- Soft contact between a gripper's finger and a painted alloy wheel; it must not scratch the paint.
- Datum: the finger's axis, and the face of the hub's flange.
- Hub: aluminium, 52.15 diameter and 22 long, with a flange of 56 at one end. A washer of 56 closes the other end.
- Wheel barrel: 370 diameter, its axis parallel to the finger's and 221 away when gripped.
- The hub is clamped and does not turn.
- Load: up to 342 N pressed against the barrel, in every cycle, two shifts a day.
- A worn one should be changed without changing the finger.
- 12,000 needed a year.

With the barrel's radius of 185 mm and 221 mm between the axes, the roller must be 72 mm across. It then stands 8 mm proud of flange and washer, so neither of them touches the paint.

Acetal is softer than the wheel and wears slowly. Over 21 mm of contact, 342 N gives a pressure of about 24 MPa for a modulus of 2.9 GPa, which acetal carries.

The ring is 22 mm wide with a 52 mm bore, 0.15 mm under the hub, and is pressed on. Flange and washer keep it from creeping off. Its wall is 10 mm thick, and a moulding that thick tends to sink and form voids. So even at 12,000 a year I turn it, in two chuckings, with small chamfers on all edges.

CAD program (CadQuery, mm):

```python
"""Roller. The finger's axis is z; the face of the hub's flange lies on z = 24, and the washer's on z = 2."""

import cadquery as cq

ROLLER_D = 72
bore = 52
start, end = 2, 24
lead = 0.5

result = (
    cq.Workplane("XY", origin=(0, 0, start))
    .circle(ROLLER_D / 2)
    .circle(bore / 2)
    .extrude(end - start)
    .edges("%CIRCLE")
    .chamfer(lead)
)
```
